- Horizontal member in the side of a control cabinet on a vehicle. Each side has one at the deck and one under the roof; one design should serve all four places.
- Datum: the member's middle.
- Ends: it is joined between two upright 40 mm square posts, whose facing sides are 746 mm apart.
- Outside: a 2 mm sheet panel lies flat on the posts' outer faces and is held by M5 screws at ±268 mm, at mid-height.
- Lower places: it stands on a 20 mm steel deck with M8 threads at ±170 mm under its centreline.
- Load: about 16 kg of panel, jolts in travel.
- Yearly need: 80.

The posts settle the section: 40 mm square box tube puts the outer faces in one plane for the panel. I saw it square to 746 mm and weld it in.

The load would allow a thin wall. I take 5 mm, because the M5 panel screws then have six turns of thread in the wall itself and need no nuts inside a closed tube.

The deck screws must clamp the bottom wall only, since pulling on the top one would squash the tube. So at ±170 mm the top wall has a 15 mm hole, which lets a 13 mm M8 head and its key through, and the bottom wall a 10 mm hole, which gives the welded frame some room to find the threads.

The holes lie evenly about the middle, so the same piece turns round for the other side. Under the roof the deck holes have no screws and vent the tube during welding and painting.

CAD program (CadQuery, mm):

```python
"""Flank rail."""

import cadquery as cq

HALF_L = 1365
CORNER = 70
SHEET = 2
CAB_X = 465
TUBE = 40
TUBE_WALL = 5

FRONT_POST_X = CAB_X + SHEET + TUBE / 2
BACK_POST_X = HALF_L - CORNER - SHEET - TUBE / 2
SIDE_RAIL_HALF = (BACK_POST_X - FRONT_POST_X - TUBE) / 2
RAIL_SCREWS = (-268, 268)
half = SIDE_RAIL_HALF
side_screws = RAIL_SCREWS
feet = (-170, 170)

inside = TUBE / 2 - TUBE_WALL
bore = cq.Workplane("XY").box(2 * half, 2 * inside, 2 * inside).edges("|X").fillet(TUBE_WALL)
tube = cq.Workplane("XY").box(2 * half, TUBE, TUBE).edges("|X").fillet(2 * TUBE_WALL).cut(bore)

# M5 threads at their major diameter
tube = (
    tube.copyWorkplane(cq.Workplane("XZ", origin=(0, -TUBE / 2, 0)))
    .pushPoints([(s, 0) for s in side_screws])
    .hole(5, TUBE_WALL)
)
tube = (
    tube.copyWorkplane(cq.Workplane("XY", origin=(0, 0, TUBE / 2)))
    .pushPoints([(s, 0) for s in feet])
    .hole(15, TUBE_WALL)
)
tube = (
    tube.copyWorkplane(cq.Workplane("XY", origin=(0, 0, -TUBE / 2)))
    .pushPoints([(s, 0) for s in feet])
    .circle(10 / 2)
    .cutBlind(TUBE_WALL)
)

result = tube
```
